In a hobby gear motor, this gear takes the drive from a 9-tooth acetal pinion (module 0.5, shift +0.4) and passes it to a 28-tooth acetal wheel (module 0.6, shift −0.15), slowing 743 rpm to 186 on the way in; both neighbours turn on one axis, 11.25 mm from the fixed 2 mm steel pin on which this gear runs. Measured along the pin from the chassis face, the housing's floor is at 1.2 mm, the driven wheel's teeth fill 1.6 to 5.6 mm, the driving pinion has full teeth from 5.95 to 9 mm, and another gear's end face lies at 8.3 mm, with 19.4 mm of free diameter above 6 mm. It carries 30 N mm in normal running and 120 N mm in a rare stall, is greased once for life, is fitted before the driven wheel, which must slide into mesh, and 200,000 are made a year.

The step from 743 to 186 rpm is 4:1, so the 9-tooth pinion needs a 36-tooth wheel. A shift of −0.4 balances the pinion's +0.4 and keeps the centres at 0.5 × 45 / 2 = 11.25 mm. The tips measure 18.7 mm, inside the free 19.4 mm.

Both mating gears are acetal, so this one is injection moulded in PA6, wheel and pinion in one. The wheel is 2.1 mm wide. Its own pinion has 9 teeth of module 0.6, shifted +0.4 against undercut, and 1.1 mm of wall is left between tooth root and bore.

The gear is 6.9 mm long, which leaves 0.1 mm of play at each end. It ends in a 3.4 mm thrust ring, so that the teeth don't rub on the floor. The last 0.4 mm of the pinion's teeth runs to a point and guides the driven wheel into mesh. Three gates lie sunk 0.4 mm in the back, below the face that its neighbour runs on.

CAD program (CadQuery, mm):

```python
"""Third gear; z = 0 is the wheel's back, 8.2 mm from the chassis face, and the pinion hangs toward that face."""

from math import acos, cos, pi, radians, sin, tan
import cadquery as cq

LEAD_IN = 0.3
MODULE, OUTPUT_MODULE = 0.5, 0.6
PRESSURE_ANGLE = 20
BACKLASH = 0.1


class Teeth:
    def __init__(self, count, module, shift, addendum, dedendum):  # shift, addendum and dedendum in modules
        self.count = count
        self.module = module
        self.shift = shift
        self.addendum = addendum
        self.dedendum = dedendum


THIRD_WHEEL = Teeth(36, MODULE, -0.4, 1.1, 1.1)
THIRD_PINION = Teeth(9, OUTPUT_MODULE, 0.4, 0.85, 1.3)
POINT_L, POINT_DEPTH, POINT_WIDTH = 0.4, 0.6, 0.3  # a pinion's teeth run to a point at its free end, where these shares of their depth and width are left
WALL = 1.2
PIN_D = 2
PIN_PLAY = 0.08  # in the gear's bore
MIDDLE_PLAY = 0.1
FIRST_W = 1.2
SECOND_W = 1.2
THIRD_W = 2.1
FIRST_GAP = 0.6
SECOND_GAP = 0.8
FIRST_Z = 12
SECOND_Z = FIRST_Z - FIRST_W - FIRST_GAP
THIRD_Z = SECOND_Z - SECOND_W - SECOND_GAP
THRUST_D, THRUST_H = 3.4, 0.2
GATES, GATE_R, GATE_WELL_D, GATE_WELL_DEPTH = 3, 3.8, 1.8, 0.4  # a compound gear's gates lie sunk in its back, outside the faces that run on it


def polar(radius, angle):
    return radius * cos(angle), radius * sin(angle)


def tip_radius(teeth):
    return teeth.module * (teeth.count / 2 + teeth.shift + teeth.addendum)


def toothed(teeth, toward=0, gap=False, depth=1, width=1):
    """Involute teeth with round roots; one tooth, or one gap, points at the angle toward. depth and width shrink each tooth to that share."""
    alpha, step = radians(PRESSURE_ANGLE), 2 * pi / teeth.count
    pitch = teeth.module * teeth.count / 2
    base, tip, root = pitch * cos(alpha), tip_radius(teeth), pitch - teeth.module * (teeth.dedendum - teeth.shift)
    thickness = teeth.module * (pi / 2 + 2 * teeth.shift * tan(alpha)) - BACKLASH / 2
    first = radians(toward) + (step / 2 if gap else 0)
    start = max(base, root + teeth.module / 2)
    radii = [start + (tip - start) * share for share in (0, 0.15, 0.4, 0.7, 1)]
    involute = [(r, thickness / (2 * pitch) + tan(alpha) - alpha - tan(acos(base / r)) + acos(base / r)) for r in radii]
    flank = [(start + (r - start) * depth, half * width) for r, half in involute]
    outline = cq.Workplane("XY")
    for tooth in range(teeth.count):
        middle = first + tooth * step
        rising = [polar(r, middle - half) for r, half in flank]
        falling = [polar(r, middle + half) for r, half in reversed(flank)]
        outline = (
            outline.spline(rising)
            .lineTo(*falling[0])
            .spline(falling)
            .threePointArc(polar(root, middle + step / 2), polar(start, middle + step - flank[0][1]))
        )
    return outline.close()


def gear_wheel(teeth, toward, width):
    """A wheel that hangs from z = 0, its tips chamfered on the back, which goes into mesh first."""
    radius = tip_radius(teeth) + LEAD_IN
    blank = (
        cq.Workplane("XZ")
        .polyline([(0, 0), (radius - 2 * LEAD_IN, 0), (radius, -2 * LEAD_IN), (radius, -width), (0, -width)])
        .close()
        .revolve(360, (0, 0), (0, 1))
    )
    return toothed(teeth, toward, gap=True).extrude(-width).intersect(blank)


def gear_pinion(teeth, toward, width, point):
    """A pinion that hangs from z = 0; at its lower end the teeth run to a point, which turns the mating wheel into mesh."""
    full, pointed = toothed(teeth, toward), toothed(teeth, toward, depth=POINT_DEPTH, width=POINT_WIDTH)
    end = cq.Solid.makeLoft(
        [
            full.val().moved(cq.Location((0, 0, point - width))),
            pointed.val().moved(cq.Location((0, 0, -width))),
        ],
        True,
    )
    return full.extrude(point - width).union(cq.Workplane(obj=end))


wheel = THIRD_WHEEL
wheel_toward = 180
width = THIRD_W
pinion = THIRD_PINION
pinion_toward = 180
length = THIRD_Z - WALL - MIDDLE_PLAY

gate_well = cq.Solid.makeCone(
    GATE_WELL_D / 2, GATE_WELL_D / 2 - GATE_WELL_DEPTH / 2, GATE_WELL_DEPTH, dir=cq.Vector(0, 0, -1)
)

gear = (
    gear_wheel(wheel, wheel_toward, width)
    .union(gear_pinion(pinion, pinion_toward, length - THRUST_H, POINT_L))
    .union(cq.Workplane("XY").circle(THRUST_D / 2).extrude(-length))
)
bore_d = PIN_D + PIN_PLAY
result = (
    cq.Workplane("XY")
    .newObject([gear.val()])
    .pushPoints([(0, 0)])
    .cskHole(bore_d, bore_d + 2 * LEAD_IN, 90)
    .polarArray(GATE_R, 0, 360, GATES)
    .cutEach(lambda loc: gate_well.moved(loc))
)
```
